Six heat sinks ride on the roof of a module cage, and one part has to press each onto its module with at least 4 N, let it rise 0.35 mm, give or take 0.3, in use and stop it at 0.75. With x from the cage's front and heights from the roof, the sinks sit 14.25 apart, centred at x = 28.9; each has a base 36 x 13 with its back at 1.0, and ten rows of four pins within 29.3 x 12.5, whose columns, 3.65 apart, leave lengthwise channels of 2.1. Five walls 0.25 thick stand midway between the sinks, each with hooks at x = 13.6 and 44.2 that open to the front and hold at height 1.95, with stems that run back 1.2 and noses that reach 0.9 ahead, and a tooth 2 long at 28.9 that reaches 2.45; the roof is 85.75 wide and 48.8 long, with 0.05 foil on it up to x = 9.25, and 100,000 parts are needed a year.

The leaves must bend far in little height, which calls for hard strip: stainless 301, 0.2 thick, stamped in a progressive die.

The clip is one frame with an opening of 30.7 x 12.9 round each sink's pins. Its underside lies at 1.75, so it stops the base after 0.75. Flanges at front and back stand on the roof, the front one shorter by the foil's 0.05, and a bent rail runs along each side.

Three leaves from each end of an opening, 1.7 wide and 9 long, run in the channels between the pins and press on the base. As drawn, they end 0.05 above it at rest and would give only 0.3 x 0.9 x 6 = 1.6 N a sink in use, which misses the 4 N, so they must be formed about 0.8 lower. Each then bends 1.1 in use at 0.9 N/mm, so they should give 5.9 N a sink, and 4.3 N where a module lifts it by only 0.05, to be tested. A leaf's root sees 0.99 x 9 / (1.7 x 0.2² / 6) = 790 MPa in use, and 1070 MPa at the stop, where the leaf has bent 1.5. Full hard 301 is sure of only 965 MPa, so the strip must be ordered with a yield of at least 1100 MPa, and its bends tried at the drawn radii.

Slots let the frame drop over the hooks 1 mm ahead of its place. It slides back under them and snaps over the teeth.

The part in FreeCAD (millimetres):

```python
"""Heat sink clip. A frame round the fins, with three leaves at each end of each opening.

x runs from the cage's front, y = 0 is on the middle wall and z = 0 on the roof.
z points into the cage, so heights above the roof are negative here."""

from math import cos, radians, sin, tan
import FreeCAD as App
import Part
from FreeCAD import Vector

PORTS = 6
PORT_W = 14
PORT_H = 8.95
T, FOIL = 0.25, 0.05  # walls; foil on the roof
PITCH = PORT_W + T
PORT_Y = [(i - (PORTS - 1) / 2) * PITCH for i in range(PORTS)]
DIVIDER_Y = [y + PITCH / 2 for y in PORT_Y[:-1]]
PLAY, END_PLAY = 0.05, 0.1  # half the play on each side of a wall in its slot; play before a hook
RELIEF_W = 0.5
SLOT_W = T + 2 * PLAY
THROUGH = 20  # depth of cuts that go right through
CATCH_PLAY = 0.2
SINK_X = 28.9
BASE_T = 1
MODULE_H, RIDE = 8.55, 0.35  # a module lifts the sink by RIDE, give or take 0.3
LIFT = PORT_H - MODULE_H + RIDE  # the clip stops it here
COLUMN_PITCH = 3.65
CLIP_T, CLIP_HALF_W, FRONT_X, BACK_X = 0.2, 42.3, 8.3, 48.4
RAIL_R, CLIP_R = 4 * CLIP_T, 6 * CLIP_T  # the least that hard strip bears across and along the grain
CLIP_Z = -(BASE_T + LIFT + CLIP_T / 2)  # middle of the frame
CLIP_PATH = [(FRONT_X, -FOIL), (FRONT_X, CLIP_Z), (BACK_X, CLIP_Z), (BACK_X, 0)]
RAIL_X, RAIL_LEG, RAIL_ANGLE = (10.1, 45.9), 0.95, 75  # too short for a square bend at this radius
RAIL_Y = CLIP_HALF_W + (RAIL_R + CLIP_T / 2) * tan(radians(RAIL_ANGLE / 2))
LIP_Y, LIP_Z = RAIL_Y + RAIL_LEG * cos(radians(RAIL_ANGLE)), CLIP_Z - RAIL_LEG * sin(radians(RAIL_ANGLE))
RAIL_PATH = [(-LIP_Y, LIP_Z), (-RAIL_Y, CLIP_Z), (RAIL_Y, CLIP_Z), (LIP_Y, LIP_Z)]
CARRIER_Y, CARRIER_NOTCH_W = PORT_Y[2:4], 3.5  # where the die's carrier passes the front flange
HOOK_X = (13.6, 44.2)
HOOK_W = 1.2
SLIDE = 1
TOOTH_W = 2
OPENING_X, OPENING_L, OPENING_W = SINK_X + SLIDE / 2, 30.7, 12.9  # round the fins of each sink
LEAF_Y, LEAF_W, LEAF_L, FOOT_L = (-COLUMN_PITCH, 0, COLUMN_PITCH), 1.7, 9, 4  # six leaves press on each sink
LEAF_ROOT = -OPENING_L / 2
LEAF_TIP = LEAF_ROOT + LEAF_L
LEAF_PATH = [(LEAF_ROOT, 0), (LEAF_TIP - FOOT_L, 0), (LEAF_TIP, LIFT), (LEAF_TIP + 1, LIFT / 2)]
LEAF_RADII = [CLIP_R, CLIP_R]


def bent_strip(path, radii, thickness, width):
    """Strip whose middle follows the path, with these inside radii. The width is a vector."""
    half = thickness / 2
    across = Vector(width).normalize()
    edges = []
    # up one side of the path, then back down the other
    for points, bends in ((path, radii), (path[::-1], radii[::-1])):
        along = [(b - a).normalize() for a, b in zip(points, points[1:])]
        side = [d.cross(across) * half for d in along]
        last = points[0] + side[0]
        for i, r in enumerate(bends):
            p, turn = points[i + 1], along[i].getAngle(along[i + 1])
            setback = (r + half) * tan(turn / 2)
            inward = (along[i + 1] - along[i]).normalize()
            centre = p + inward * ((r + half) / cos(turn / 2))
            side_r = r if side[i].dot(inward) > 0 else r + thickness
            a = p - along[i] * setback + side[i]
            b = p + along[i + 1] * setback + side[i + 1]
            edges.append(Part.LineSegment(last, a).toShape())
            edges.append(Part.Arc(a, centre - inward * side_r, b).toShape())
            last = b
        for end in (points[-1] + side[-1], points[-1] - side[-1]):
            edges.append(Part.LineSegment(last, end).toShape())
            last = end
    return Part.Face(Part.Wire(edges)).extrude(width)


def through_box(x, y, length, width):
    """Cutter centred on x, y that goes right through the clip."""
    return Part.makeBox(length, width, THROUGH, Vector(x - length / 2, y - width / 2, -THROUGH / 2))


# frame, with its front and back flanges and the rails along its sides
frame = bent_strip(
    [Vector(x, -CLIP_HALF_W, z) for x, z in CLIP_PATH],
    [CLIP_R] * 2,
    CLIP_T,
    Vector(0, 2 * CLIP_HALF_W, 0),
)
rails = bent_strip(
    [Vector(RAIL_X[0], y, z) for y, z in RAIL_PATH],
    [RAIL_R] * 2,
    CLIP_T,
    Vector(RAIL_X[1] - RAIL_X[0], 0, 0),
)
clip = frame.fuse(rails).removeSplitter()

# the slots in the bars of the clip, for the hooks and the tooth of each divider
slot_w = SLOT_W + 2 * PLAY
hook_slot_l = END_PLAY + HOOK_W + CATCH_PLAY + SLIDE
hook_slots = [
    through_box(x - END_PLAY + hook_slot_l / 2, y, hook_slot_l, slot_w)
    for x in HOOK_X
    for y in DIVIDER_Y
]
tooth_slots = [through_box(SINK_X, y, TOOTH_W + 2 * CATCH_PLAY, slot_w) for y in DIVIDER_Y]

notch = 2 * (CLIP_T / 2 + CLIP_R + RELIEF_W)
notches = [through_box(FRONT_X, y, notch, CARRIER_NOTCH_W) for y in CARRIER_Y]
openings = [through_box(OPENING_X, y, OPENING_L, OPENING_W) for y in PORT_Y]
for cutters in (hook_slots, tooth_slots, notches, openings):
    clip = clip.cut(cutters)

# a pair of leaves, one from each end of an opening
leaf = bent_strip(
    [Vector(x, -LEAF_W / 2, z) for x, z in LEAF_PATH],
    LEAF_RADII,
    CLIP_T,
    Vector(0, LEAF_W, 0),
)
pair = (leaf, leaf.mirror(Vector(0, 0, 0), Vector(1, 0, 0)))
leaves = [
    shape.translated(Vector(OPENING_X, port_y + y, CLIP_Z))
    for port_y in PORT_Y
    for y in LEAF_Y
    for shape in pair
]

result = clip.multiFuse(leaves).removeSplitter()
Part.show(result)
```
